The upper half of a small unmanned aircraft's pod keeps rain off fuel and electronics. Datum: y aft from the nose, z up from the ground, x from the centreline.

- It runs from the nose cap at y 250 to the rear cap at y 1825, and meets the lower shell at z 595.
- Half width at that edge: 97 at y 250, 159 at 600, 200 at 1200, 202 at 1450, 155 at 1825. Crown height: 756, 880, 977, 995, 980.
- Hatch: its rim starts at y 620, z 847 and rises aft at 6.5° for 640 mm.
- The wing covers everything behind y 1655 and above z 919.5.
- Centreline holes: 72 mm at y 1400 (filler grommet), 26.5 mm at y 1318 (antenna).
- Right side: two 36 mm air holes at y 1498, z 690 and 734.
- Inside, the widest unsupported area lies over the tank, between two frames 389 mm apart. The rear one, at y 1681, meets the shell only below z 917.5.
- Air load 405 Pa; sun to 65 °C; 12 a year.

This is a deep, doubly curved cover with a light load, needed twelve times a year. Vacuum-formed ASA suits that: one plug makes the shape, and the plastic stands sun and rain.

The shell is widest at its lower edge, and its sides lean in by 1.5° as they rise, so it lifts off the plug. The crown stands up to 400 mm above the edge, a deep draw, so the wall will vary; 2.5 mm is the nominal figure. Over the tank the crown has a frame only at its front, and its rear edge is free, so it spans from side to side. Taken as a flat strip over the full width of 404 mm, it sees 0.75 × 0.000405 × (404 / 2.5)² = 7.9 MPa, well below what ASA carries.

All openings are trimmed after forming. The hatch opening is 1.2 mm larger than the hatch all round, with small corner radii. Under the wing the shell is simply cut away, which leaves the pod open there. The edge stops 0.1 mm above z 595, half of the dry gap to the lower shell.

The model, in build123d:

```python
"""Upper shell."""

import math
from collections import namedtuple
from functools import cache
from build123d import *

SEAM = 0.2
POD_ROWS = [
    (6, 16, 579, 611, 2, 2),
    (20, 26, 566, 625, 2, 2),
    (60, 44, 541, 654, 2, 2),
    (140, 70, 503, 702, 2, 2.1),
    (250, 97, 468, 756, 2, 2.3),
    (400, 127, 444, 817, 2.1, 2.7),
    (600, 159, 433, 880, 2.2, 3.2),
    (900, 188, 428, 940, 2.4, 3.6),
    (1200, 200, 422, 977, 3, 3.8),
    (1450, 202, 414, 995, 4.4, 4),
    (1620, 199, 405, 993, 5, 4),
    (1740, 185, 403, 987, 5, 4),
    (1825, 155, 408, 980, 5, 3.6),
    (1860, 129, 413, 972, 4.6, 3.4),
    (1885, 98, 420, 962, 4.2, 3.2),
    (1900, 66, 427, 950, 4, 3),
]
WAIST = 595  # the widest line, where the two shells meet
POD_WALL, POD_DRAFT = 2.5, 1.5
CAP_SEAM = 250
REAR_SEAM = 1825
POD_END = POD_ROWS[-1][0]
WELL_Y, WELL_Z = 1655, 919.5  # behind and above these the pod is open under the wing
HATCH_Y, HATCH_Z, HATCH_LENGTH, HATCH_RISE = 620, 847, 640, 6.5  # its rim lies in a plane that rises aft
HATCH_GAP = 1.2
VENT_Y = 1498
VENT_Z = 712
WHIP_Y = 700
GPS_Y = (930, 1318)
STUB_Y = 590
PLINTH_SPIGOT = 26
NECK_Y = 1400
NECK_D = 60
PITCH = {2: 0.4, 3: 0.5, 4: 0.7, 5: 0.8, 6: 1, 8: 1.25, 12: 1.75}
Grommet = namedtuple("Grommet", "bore hole flange wall")
NECK_GROMMET = Grommet(NECK_D - 1, 72, 82, POD_WALL)
X = Vector(1, 0, 0)
Z = Vector(0, 0, 1)
ON = (Align.CENTER, Align.CENTER, Align.MIN)


def sin(degrees):
    return math.sin(math.radians(degrees))


def cos(degrees):
    return math.cos(math.radians(degrees))


def tan(degrees):
    return math.tan(math.radians(degrees))


def steps(first, last, count):
    return [first + (last - first) * k / count for k in range(count + 1)]


def aim(at, way, across=None):
    """A place whose z points along way."""
    return Plane(Vector(at), x_dir=across, z_dir=way).location


def spot(place, x=0, y=0, z=0):
    """A point of a place, in the frame that holds the place."""
    return (place * Pos(x, y, z)).position


def heading(place, way=Z):
    return spot(place, *way) - place.position


def curve(points):
    return Edge.make_spline([Vector(p) for p in points], parameters=list(range(len(points))))


def closed(*runs):
    """A wire through runs of points: a run of three or more is a curve, and straight lines join the rest."""
    runs = [[Vector(p) for p in run] for run in runs]
    edges = []
    for run, after in zip(runs, runs[1:] + runs[:1]):
        if len(run) > 1:
            edges.append(curve(run) if len(run) > 2 else Edge.make_line(*run))
        if (run[-1] - after[0]).length > 1e-6:
            edges.append(Edge.make_line(run[-1], after[0]))
    return Wire(edges)


def flat(*runs):
    """The face inside closed(), looking up."""
    face = Face(closed(*runs))
    return face if face.normal_at().Z > 0 else -face


Bore = namedtuple("Bore", "at way d depth kind blind", defaults=("drill", False))


def drill(bores):
    for at, way, d, depth, kind, blind in bores:
        core, beyond = (d - PITCH[d], 3 * PITCH[d]) if kind == "tap" else (d, 0)
        with Locations(aim(at, way)):
            Cylinder(d / 2, depth, align=ON, mode=Mode.SUBTRACT)
            if blind:
                Cylinder(core / 2, depth + beyond, align=ON, mode=Mode.SUBTRACT)
        if blind:
            with Locations(aim(at, way) * Pos(0, 0, depth + beyond)):
                Cone(core / 2, 0, 0.3 * core, align=ON, mode=Mode.SUBTRACT)


@cache
def pod_row(y):
    """The row at any station, on curves through the given rows that never overshoot them."""
    k = max(0, min(sum(row[0] <= y for row in POD_ROWS) - 1, len(POD_ROWS) - 2))
    span = POD_ROWS[k + 1][0] - POD_ROWS[k][0]
    t = (y - POD_ROWS[k][0]) / span

    def slope(i, column):
        pairs = [(a, b) for a, b in zip(POD_ROWS, POD_ROWS[1:])][max(i - 1, 0) : i + 1]
        rates = [(b[column] - a[column]) / (b[0] - a[0]) for a, b in pairs]
        runs = [b[0] - a[0] for a, b in pairs]
        first, second = 2 * runs[-1] + runs[0], runs[-1] + 2 * runs[0]
        return (first + second) / (first / rates[0] + second / rates[-1]) if rates[0] * rates[-1] > 0 else 0

    weights = (1 + 2 * t) * (1 - t) ** 2, t * (1 - t) ** 2 * span, t * t * (3 - 2 * t), t * t * (t - 1) * span
    return [sum(w * v for w, v in zip(weights, (POD_ROWS[k][c], slope(k, c), POD_ROWS[k + 1][c], slope(k + 1, c)))) for c in range(1, 6)]


def pod_level(x, y, z):
    """1 on the skin, less inside it."""
    half, belly, crown, above, below = pod_row(y)
    high, power = (crown - WAIST, above) if z >= WAIST else (WAIST - belly, below)
    rise = abs(z - WAIST)
    return (abs(x / (half - rise * tan(POD_DRAFT))) ** power + (rise / high) ** power) ** (1 / power)


def pod_slope(x, y, z, step=0.05):
    return [(pod_level(x + a, y + b, z + c) - pod_level(x - a, y - b, z - c)) / (2 * step) for a, b, c in ((step, 0, 0), (0, step, 0), (0, 0, step))]


def pod_depth(x, y, z):
    """How far a point near the skin lies inside it."""
    return (1 - pod_level(x, y, z)) / (math.hypot(*pod_slope(x, y, z)) or 1e-9)


def crossing(test, inside, outside):
    """Where test() stops being true, between two values."""
    for _ in range(24):
        middle = (inside + outside) / 2
        inside, outside = (middle, outside) if test(middle) else (inside, middle)
    return inside


def pod_point(start, way, inset=0, reach=480):
    """Where a ray from inside the pod meets the skin, or a surface so far inside it."""
    (x, y, z), (a, b, c) = Vector(start), Vector(way).normalized()
    far = crossing(lambda s: y + b * s <= POD_END + 1 - inset and pod_depth(x + a * s, y + b * s, z + c * s) > inset, 0, reach)
    return Vector(x + a * far, y + b * far, z + c * far)


def on_pod(start, way, inset=0):
    """A place on the skin whose z points straight out."""
    at = pod_point(start, way, inset)
    return aim(at, Vector(*pod_slope(*at)).normalized())


def pod_arch(y, up, inset=0, lean=0, lift=0):
    """Half a section, from the left widest line over the crown (up = 1) or the belly (up = -1) to the right one."""
    half, belly, crown = pod_row(y)[:3]
    high = crown - WAIST if up > 0 else belly - WAIST
    left = [pod_point((0, y, WAIST + lift), (half * cos(a), high * sin(a) * tan(lean), high * sin(a)), inset) for a in steps(0, 90, 14)]
    return left + [Vector(-p.X, p.Y, p.Z) for p in left[-2::-1]]


def stations(first, last):
    """Stations for a loft; on a long one they close up toward the ends, where the lines turn most."""
    if last - first < 500:
        return steps(first, last, max(14, round((last - first) / 14)))
    return sorted([first + 2, first + 6, *[first + (last - first) * (t - 0.11 * sin(360 * t)) for t in steps(0, 1, 42)]])


@cache
def pod_skin(first, last, up, inset=0, wall=POD_WALL):
    arch = lambda y, depth: pod_arch(y, up, depth, lift=up * SEAM / 2)
    return Solid.make_loft([closed(arch(y, inset), arch(y, inset + wall)[::-1]) for y in stations(first, last)])


HATCH = Pos(0, HATCH_Y, HATCH_Z) * Rot(X=HATCH_RISE)


def hatch_half(along):
    return pod_point(spot(HATCH, y=along), X).X


def over_hatch(x, along):
    return pod_point(spot(HATCH, x, along), heading(HATCH))


def hatch_opening():
    """The hatch's outline seen from above, with its gap."""
    side = [(hatch_half(s) + HATCH_GAP, spot(HATCH, y=s).Y + HATCH_GAP * (2 * s / HATCH_LENGTH - 1)) for s in steps(0, HATCH_LENGTH, 8)]
    end = lambda s, k: [(side[k][0] * t, over_hatch(hatch_half(s) * t, s).Y + HATCH_GAP * (1 if s else -1)) for t in steps(1, -1, 8)[1:-1]]
    other = [(-x, y) for x, y in side]
    outline = flat(side, [side[-1], *end(HATCH_LENGTH, -1), other[-1]], other[::-1], [other[0], *end(0, 0)[::-1], side[0]])
    return outline.fillet_2d(3.2, outline.vertices())


def through(place, d, depth, lead=1):
    """A hole into a curved skin, against the z of a place on it."""
    return Bore(spot(place, z=lead), -heading(place), d, depth + lead)


PLINTHS = [aim(pod_point((0, y, WAIST), way) + way * 6, way, X) for y, way in ((WHIP_Y, Z), (GPS_Y[0], Z), (GPS_Y[1], Z), (STUB_Y, -Z))]
PLINTH_BORES = [through(place, PLINTH_SPIGOT + 0.5, 16) for place in PLINTHS]
NECK_SEAT = on_pod((0, NECK_Y, WAIST), Z).position
UPPER_SHELL_BORES = [Bore(NECK_SEAT + Z * 4, -Z, NECK_GROMMET.hole, 16), PLINTH_BORES[2], *[Bore(pod_point((0, VENT_Y, VENT_Z + up * 22), -X) - X * 4, X, 36, 12) for up in (1, -1)]]

with BuildPart() as shell:
    add(pod_skin(CAP_SEAM, REAR_SEAM, 1))
    extrude(Pos(0, 0, WAIST + 100) * hatch_opening(), 400, dir=Z, mode=Mode.SUBTRACT)
    with Locations((0, WELL_Y, WELL_Z)):
        Box(500, 300, 150, align=(Align.CENTER, Align.MIN, Align.MIN), mode=Mode.SUBTRACT)
    drill(UPPER_SHELL_BORES)

result = shell.part
```
